- One of six equal segments that together make the outer frame of a wall clock; 120,000 a year.
- The frame is a ring, at most 850 mm across, with a 680 mm opening. Datums: clock axis and the frame's flat back.
- A numeral ring enters from behind: radius 350 mm, 6 mm thick, with a round-ended lug 15 mm wide reaching radius 363.5 mm at XII. It must stand 0.4 mm proud of the back so that clips can press it.
- A clip 0.76 mm thick is screwed on at each joint line, radius 365 mm.
- A hanger 22 mm wide and 1.52 mm thick is centred at XII, radius 365 mm, with screws 22 mm either side. All screws are 2.9 x 16 mm.
- The hands' nut ends 37 mm in front of the back. The clock must lie face down without touching it.
- Hanging load 115 N at XII. Dry rooms; the whole frame weighs 2 kg at most.

Six curved pieces from short boards waste far less wood than one large square. I use pine, routed from both sides, with the grain along the chord. Each blank is about 420 x 100 mm.

The 38 mm thickness puts the front 1 mm beyond the nut, before any facing. An outside radius of 380 mm leaves 4 mm of wood outside the hanger at XII and about 3 mm at its corners.

Neighbours join by half laps over 7 degrees, 44 mm long at mid-width, which gives the glue long-grain faces. The rebate is 5.6 mm deep, so the 6 mm ring stands 0.4 mm proud, and 1 mm larger in radius than the ring. The lug's notch has 0.25 mm a side.

Pilot holes are 2 mm wide and 17 mm deep. At a joint they stay within the 19 mm half lap. Every segment has the notch and hanger holes, so any of them can go at the top. The front edges are rounded to 2 mm.

The part in CadQuery (millimetres):

```python
"""Rim."""

import cadquery as cq
from math import cos, radians, sin

RIM_R, OPENING_R, RIM_EDGE = 380, 340, 2
RIM_T = 38
BOARD_T = 6
SEGMENTS, LAP = 6, 7  # pieces in the rim, and degrees that each is half-lapped with the next
DIAL_R = 350
SEAT_PLAY = 1
LUG_W = 15
LUG_Y = 356
LUG_PLAY = 0.25
LUG_ROOT = 3
CLIP_PRESS = 0.4  # the ring stands so far out of its rebate, and bends each clip with 29 N or more
REBATE_R, REBATE_DEPTH = DIAL_R + SEAT_PLAY, BOARD_T - CLIP_PRESS
FIXING_R, SEGMENT = 365, 360 // SEGMENTS
CLIP_ANGLES = range(0, 360, SEGMENT)
HANGER_PITCH = 44
WOOD_PILOT_D = 2
WOOD_PILOT_DEPTH = 17
RIM_HOLES = [(FIXING_R * cos(radians(a)), FIXING_R * sin(radians(a))) for a in CLIP_ANGLES]
HANGER_HOLES = [(side * HANGER_PITCH / 2, FIXING_R) for side in (-1, 1)]
SEGMENT_HOLES = [RIM_HOLES[1], *HANGER_HOLES]  # all segments are alike: any can be the top one


def polar(r, angle):
    return r * cos(radians(angle)), r * sin(radians(angle))


def lugged(r, thickness, play=0, reach=0):
    """Disc with a round-ended lug at XII, `play` wider a side and `reach` longer."""
    width = LUG_W + 2 * play
    lug = (
        cq.Workplane("XY")
        .center(0, DIAL_R)
        .slot2D(2 * (LUG_Y + reach - DIAL_R) + width, width, 90)
        .extrude(thickness)
    )
    return (
        cq.Workplane("XY")
        .circle(r)
        .extrude(thickness)
        .union(lug)
        .edges("|Z")
        .filter(lambda e: r / 2 < e.Center().y < r)
        .fillet(LUG_ROOT)
    )


def sector(start, end, thickness, z=0):
    """Wedge from the centre out past the rim."""
    return (
        cq.Workplane("XY", origin=(0, 0, z))
        .polyline([(0, 0), polar(2 * RIM_R, start), polar(2 * RIM_R, end)])
        .close()
        .extrude(thickness)
    )


# The segment at XII, grain along its chord; the glued ring is sanded and painted as one
start, end = 90 - SEGMENT / 2, 90 + SEGMENT / 2
pilots = cq.Workplane("XY").pushPoints(SEGMENT_HOLES).circle(WOOD_PILOT_D / 2).extrude(WOOD_PILOT_DEPTH)
result = (
    cq.Workplane("XY")
    .circle(RIM_R)
    .circle(OPENING_R)
    .extrude(RIM_T)
    .faces(">Z")
    .edges()
    .fillet(RIM_EDGE)
    .intersect(sector(start - LAP / 2, end + LAP / 2, RIM_T))
    .cut(sector(end - LAP / 2, end + LAP, RIM_T / 2))  # half laps
    .cut(sector(start - LAP, start + LAP / 2, RIM_T / 2, z=RIM_T / 2))
    .cut(lugged(REBATE_R, REBATE_DEPTH, LUG_PLAY, SEAT_PLAY))  # rebate and notch
    .cut(pilots)
)
```
